The moving half of a drone arm's fold joins a 30 mm aluminium tube to a fixed half. Take the level M5 pivot bolt as datum, with x outward and the arm's axis 27 mm above.

The fixed half has an end face at x = 36, with a 33 mm bore. Under it is a slot 20.4 mm wide, which opens up into the bore; its inner end slopes down to x = 2, and further in a flat underside lies 20.5 mm below the arm's axis. Rubber washers, 12 mm across and 1.5 thick, go on the bolt at each side and should be squeezed to 1.2.

The arm's tube starts at x = 40, with a 4 mm cross pin at x = 52. A lock nut must slide over this half: its thread is 38.75 mm inside, and its 34.8 mm lip pulls inward at x = 68. An O-ring, 36 x 1.5, at x = 63 should grip it. Three wires pass through.

The arm folds down 90° and needs a stop just beyond. Lift is 90 N at x = 371. Make 12,000 a year, for use in spray.

In flight the link is pulled by about 740 N (33 N·m over 45 mm), and the end face is pressed at its top. I mould both as one piece in PA6-GF30.

The barrel is 38.4 mm across, so the nut's thread passes with under 0.2 mm a side. It steps down to 34.4 mm at x = 68, and that shoulder takes the nut's lip. The O-ring has a groove 2 mm wide.

The tube's socket runs from x = 40 to 79 and is bored to 30.1 mm after moulding, for a bonded fit. The pin and pivot holes are drilled in one jig, which keeps them in line.

A solid link 20 mm wide would sink as it cools, so pockets leave an I-section with a 3.4 mm web. Shallow recesses at the eye set the washers' squeeze. A heel under the eye meets the fixed half's underside at 92°, just past plumb.

The model, in CadQuery:

```python
"""Outer hinge. Its barrel is plain and passes through the lock nut's thread; the nut's lip bears on its shoulder.
The origin lies on the arm's axis, 27 above the pivot bolt."""

import math
import cadquery as cq

PIVOT_R = 331
PIVOT_DROP = 27
BUTT_X = 36
SHOULDER_X = 68
NECK_X = 79
PIVOT_D = 5
LINK_HALF = 10
EYE_R = 6.2
KEEL_Z = -2
SLOT_PLAY = 0.2
HEEL = 8.5
DRAG_SET = 1.2
BARREL_D = 38.4
NECK_D = 34.4
LOCK_RING_X = 63
LOCK_GROOVE = (36.3, 2)
TUBE_D = 30
TUBE_START = 371
TUBE_SEAT_D, TUBE_PIN, TUBE_PIN_X = TUBE_D + 0.1, (4, 35), 52


def slope(angle):
    return math.tan(math.radians(angle))


r, neck, floor, low, high = BARREL_D / 2, NECK_D / 2, TUBE_START - PIVOT_R, -PIVOT_DROP - EYE_R, EYE_R - PIVOT_DROP
seat = TUBE_SEAT_D / 2

barrel = (
    cq.Workplane("XZ")
    .polyline([(BUTT_X, 0), (BUTT_X, r - 0.2), (BUTT_X + 1.5, r), (SHOULDER_X, r), (SHOULDER_X, neck), (NECK_X - 1, neck),
               (NECK_X, neck - 0.6), (NECK_X, TUBE_D / 2 + 0.8), (NECK_X - 1, seat), (floor, seat), (floor, 0)])
    .close()
    .revolve(360, (0, 0, 0), (1, 0, 0))
)
groove = (
    cq.Workplane("XZ")
    .moveTo(LOCK_RING_X, LOCK_GROOVE[0] / 2 + 2)
    .rect(LOCK_GROOVE[1], 4)
    .revolve(360, (0, 0, 0), (1, 0, 0))
)
barrel = barrel.cut(groove)

# The wires pass over the keel; below it the end face has draft
window = (
    cq.Workplane("YZ", origin=(BUTT_X, 0, KEEL_Z + 10))
    .rect(30, 20)
    .extrude(floor - BUTT_X)
    .intersect(cq.Workplane(obj=cq.Solid.makeCone(12.9, 13, floor - BUTT_X, cq.Vector(BUTT_X, 0, 0), cq.Vector(1, 0, 0))))
)
barrel = barrel.cut(window)
for side in (-1, 1):
    wedge = (
        cq.Workplane("XY", origin=(0, 0, KEEL_Z - 0.5))
        .polyline([(BUTT_X, side * LINK_HALF), (BUTT_X + 0.2, side * 20), (BUTT_X, side * 20)])
        .close()
        .extrude(-r)
    )
    barrel = barrel.cut(wedge)

# The link is an I-beam: it lies in the fixed half's slot, under the lock nut, and its keel stands in the bore.
# The heel under its eye meets the fixed half's flat underside and ends the fold
profile = [(-EYE_R, -PIVOT_DROP - HEEL), (-3.7, -PIVOT_DROP - HEEL), (-0.8, low), (2.6, low), (18.5, -19), (18.5, -14),
           (BUTT_X + 1, -14), (BUTT_X + 1, KEEL_Z), (20, KEEL_Z), (2.3, high), (-EYE_R, high)]
side_view = (
    cq.Sketch()
    .polygon([*profile, profile[0]])
    .vertices(cq.selectors.NearestToPointSelector((2.6, low, 0)) + cq.selectors.NearestToPointSelector((-EYE_R, high, 0)))
    .fillet(6)
)
link = (
    cq.Workplane("XZ")
    .polyline([(15, -25), (BUTT_X + 1, -25), (BUTT_X + 1, -12), (15, -12)])
    .close()
    .extrude(LINK_HALF, taper=1)
    .intersect(cq.Workplane("YZ").circle(BARREL_D / 2 - 0.3).extrude(NECK_X))
    .union(cq.Workplane("XZ").placeSketch(side_view).extrude(LINK_HALF, taper=1))
    .mirror("XZ", union=True)
)

pocket = [(4.6, -23.2), (7.2, -25.2), (15.3, -18), (15.9, -13.8), (BUTT_X - 0.2, -13.8), (BUTT_X - 0.2, KEEL_Z - 3.5),
          (21.3, KEEL_Z - 3.5)]
pocket_view = cq.Sketch().polygon([*pocket, pocket[0]]).vertices().fillet(1)
web_pocket = cq.Workplane("XZ", origin=(0, LINK_HALF, 0)).placeSketch(pocket_view).extrude(LINK_HALF - 1.7, taper=1)
washer_room = (  # room for a washer
    cq.Workplane("XZ", origin=(0, LINK_HALF, -PIVOT_DROP))
    .rect(22, 40)
    .extrude(DRAG_SET - SLOT_PLAY, taper=3)
)
for recess in (web_pocket, washer_room):
    link = link.cut(recess).cut(recess.mirror("XZ"))

# cores the link's root
root_core = cq.Solid.makeCone(2.2, 2.2 - 3 * slope(5), 3, cq.Vector(floor, 0, -12.2), cq.Vector(-1, 0, 0))
pivot_hole = cq.Workplane("XZ", origin=(0, 0, -PIVOT_DROP)).circle((PIVOT_D + 0.2) / 2).extrude(LINK_HALF, both=True)
pin_hole = cq.Workplane("XZ", origin=(TUBE_PIN_X, 0, 0)).circle(TUBE_PIN[0] / 2).extrude(r, both=True)

result = link.union(barrel).cut(cq.Workplane(obj=root_core)).cut(pivot_hole).cut(pin_hole)
```
